Two identical plates, facing each other 25 mm apart and turned half round, form the inner walls of a toy's left and right gearboxes and must be tied together; 200,000 a year. From the half shaft's axis and the toy's middle plane (x along, y up, z outward, mm), each holds a motor with its face at z 12.5, flats 15 apart and a 6 mm nose at (−13.45, −5.18), against 2.5 mN m, and steadies the other's 10 mm tail at (13.45, −5.18). It carries a 3 mm half shaft (12 N, 270 rpm) and two 2 mm gear pins starting at z 12.7, at (−11.27, 3.55) and (−8.43, −7.07), whose gears begin at z 14.5 and 18; a gear case closes on it at z 14 with 2.3 mm screws at (−2.5, 11.8) and (2.6, −14), the floor lies at y −17.5, and the motor reaches 65 °C.

One moulding has to place the motor, both pins and the shaft, since the gears' centre distances depend on them. ABS bears about 80 °C, enough for a motor at 65. The plate is 1.5 mm thick.

The motor's nose is pressed into a 5.94 mm hole, and two cheeks 7 mm long grip its flats and take the torque. The other motor's tail lies in a 10.2 mm hole. The pins press into 1.98 mm holes, which the motor's face then covers, so they can't creep out. Bosses round them stop 0.2 and 0.15 mm short of the gears and keep these in place.

The shaft runs in a hole 6 mm long, through the plate and a boss: 12 N over 3 × 6 mm is 0.7 MPa, light for a greased hole. A post on one side reaches 25 mm across into a socket on the opposite plate. As that plate is the same piece turned round, each gives one post and one socket. The post lies loose in its socket; a 2.3 × 8 mm screw through the socket's floor bites 6.5 mm into the post's end and ties the plates. Two low lips find the corners of the gear case.

The part in CadQuery (millimetres):

```python
"""Motor plate. Its own motor is pressed in by the nose and between two cheeks; it also carries the other motor's tail."""

import math
import cadquery as cq

WALL = 1.5
DRAFT, PIN_DRAFT, RIB_DRAFT = 1, 0.7, 0.5
GRIP = 0.01  # of its diameter, by which a hole in ABS is smaller than the pin pressed into it
BOSS_D = 5
PILOT_D = 1.8
CLEAR_D = 2.5
AXLE_Z = 23
AXLE_D = 3
FLOOR_Z = 4
MODULE = 0.5
PINION_TEETH, FIRST_TEETH, SMALL_TEETH, LARGE_TEETH = 8, 28, 10, 34
MESH_ANGLES = (220, 105, 256)  # axle to second gear, second to first, first to motor
MOTOR_HALF = 12.5
MOTOR_FLATS = 15
MOTOR_NOSE_D = 6
MOTOR_TAIL_D = 10
PLATE_HALF = 22.2
PLATE_FACE = 14
CASE_FLOOR = 25.3
GEAR_PLANES = ((14.5, 17.3), (18, 21), (21.5, 25))
GEAR_PIN_D = 2
RUNNING = 0.15
CHEEK_LENGTH, BEARING_END, LIP_HEIGHT = 7, 8, 2
CASE_SCREWS, TIE_AT, TIE_PILOT = [(-2.5, 11.8), (2.6, -14)], (12.5, 10.5), 7.5
CASE_BOTTOM, CASE_TOP = FLOOR_Z + WALL - AXLE_Z + 0.05, 14.5
CASE_OUTLINE = [(-20.6, CASE_BOTTOM, 9), (5.5, CASE_BOTTOM, 3), (10.8, -5, 10), (10.8, 6, 8), (4.5, CASE_TOP, 4), (-20.6, CASE_TOP, 8)]
SIDES = (1, -1)  # the two ways along x


def polar(r, angle, about=(0, 0)):
    return about[0] + r * math.cos(math.radians(angle)), about[1] + r * math.sin(math.radians(angle))


SECOND_AT = polar(MODULE * (SMALL_TEETH + LARGE_TEETH) / 2, MESH_ANGLES[0])
FIRST_AT = polar(MODULE * (SMALL_TEETH + LARGE_TEETH) / 2, MESH_ANGLES[1], SECOND_AT)
MOTOR_AT = polar(MODULE * (PINION_TEETH + FIRST_TEETH) / 2, MESH_ANGLES[2], FIRST_AT)


def flipped(points, side=-1):
    return [(side * p[0], *p[1:]) for p in points]


def both(points):
    """A half outline, and its mirror image after it."""
    return list(points) + flipped(points)[::-1]


def contour(points, z):
    """The closed outline through corners (x, y, radius) at height z, ready to extrude."""
    corners = [cq.Vector(x, y, z) for x, y, _ in points]
    face = cq.Face.makeFromWires(cq.Wire.makePolygon(corners, close=True))
    for corner, (_, _, r) in zip(corners, points):
        face = face.fillet2D(r, [v for v in face.Vertices() if (v.Center() - corner).Length < 1e-4])
    return cq.Workplane("XY", origin=(0, 0, z)).add(face.outerWire()).toPending()


def block(x0, x1, y0, y1, start, end, draft=DRAFT):
    """A rectangle at height start, narrowing by the draft up or down to end."""
    middle = ((x0 + x1) / 2, (y0 + y1) / 2, start)
    return cq.Workplane("XY", origin=middle).rect(x1 - x0, y1 - y0).extrude(end - start, taper=draft)


def peg(at, d, start, end, draft=PIN_DRAFT):
    """A round of diameter d at height start, narrowing by the draft up or down to end."""
    foot, way = cq.Vector(at[0], at[1], start), cq.Vector(0, 0, math.copysign(1, end - start))
    height = abs(end - start)
    if not draft:
        return cq.Solid.makeCylinder(d / 2, height, foot, way)
    return cq.Solid.makeCone(d / 2, d / 2 - height * math.tan(math.radians(draft)), height, foot, way)


def bore(at, d, start, end, draft=PIN_DRAFT):
    """A cored hole of diameter d at half its depth, with a lead-in at start."""
    mouth = d + abs(end - start) * math.tan(math.radians(draft))
    return peg(at, mouth, start, end, draft).fuse(peg(at, mouth + 0.6, start, start + math.copysign(0.4, end - start), 45))


tie, tail = flipped([TIE_AT, MOTOR_AT])
lip = (
    contour(CASE_OUTLINE, PLATE_FACE).offset2D(-1.1).extrude(LIP_HEIGHT, taper=8)
    .cut(contour(CASE_OUTLINE, PLATE_FACE).offset2D(-2.4).extrude(LIP_HEIGHT, taper=-DRAFT))
)

part = contour(both([(PLATE_HALF, CASE_BOTTOM, 7), (PLATE_HALF, CASE_TOP, 8)]), PLATE_FACE).extrude(MOTOR_HALF - PLATE_FACE, taper=DRAFT)

# cheeks on the motor's flats, the half shaft's inner bearing, the tie to the other plate, and the socket of that plate's tie
for way in SIDES:
    cheek = ((-0.02, 0), (0.04, CHEEK_LENGTH - 0.8), (0.4, CHEEK_LENGTH), (1.05, CHEEK_LENGTH), (1.15, 0))
    cheek = [(MOTOR_AT[0] + way * (MOTOR_FLATS / 2 + x), MOTOR_HALF - z) for x, z in cheek]
    part = part.union(
        cq.Workplane("XZ", origin=(0, 5, 0)).polyline(cheek).close().extrude(20)
        .intersect(block(-30, 0, MOTOR_AT[1] - 4.5, MOTOR_AT[1] + 2, MOTOR_HALF, 0, RIB_DRAFT))
    )
socket = peg(TIE_AT, BOSS_D + 2.5, MOTOR_HALF, MOTOR_HALF - LIP_HEIGHT).cut(bore(TIE_AT, BOSS_D + 0.05, MOTOR_HALF - LIP_HEIGHT, MOTOR_HALF))
part = (
    part.union(peg((0, 0), 6.2, MOTOR_HALF, BEARING_END))
    .union(peg(tie, BOSS_D + 0.5, MOTOR_HALF, -MOTOR_HALF))
    .union(socket)
)

# thrust bosses of the compound gears, and lips that find two opposite corners of the case
part = (
    part.union(peg(SECOND_AT, 4, PLATE_FACE, GEAR_PLANES[1][0] - RUNNING))
    .union(peg(FIRST_AT, 4.2, PLATE_FACE, GEAR_PLANES[0][0] - 0.2))
)
for corner in ((-22, -7, -19, -10), (2, 12, 4, 16)):
    part = part.union(lip.intersect(block(*corner, PLATE_FACE, CASE_FLOOR)))

part = (
    part.copyWorkplane(cq.Workplane("XY", origin=(0, 0, PLATE_FACE)))
    .pushPoints([TIE_AT, *CASE_SCREWS])
    .hole(CLEAR_D, WALL)
)
for at, d in ((MOTOR_AT, MOTOR_NOSE_D * (1 - GRIP)), (tail, MOTOR_TAIL_D + 0.2)):
    part = part.cut(bore(at, d, MOTOR_HALF, PLATE_FACE, 0))
for at, mouth in ((FIRST_AT, GEAR_PLANES[0][0] - 0.2), (SECOND_AT, GEAR_PLANES[1][0] - RUNNING)):
    part = part.cut(bore(at, GEAR_PIN_D * (1 - GRIP), mouth, MOTOR_HALF, 0))
part = (
    part.cut(bore((0, 0), AXLE_D + 0.2, PLATE_FACE, BEARING_END))
    .cut(peg(tie, 3, PLATE_FACE, TIE_PILOT - MOTOR_HALF))
    .cut(bore(tie, PILOT_D, -MOTOR_HALF, TIE_PILOT - MOTOR_HALF + 0.5))
)

result = part
```
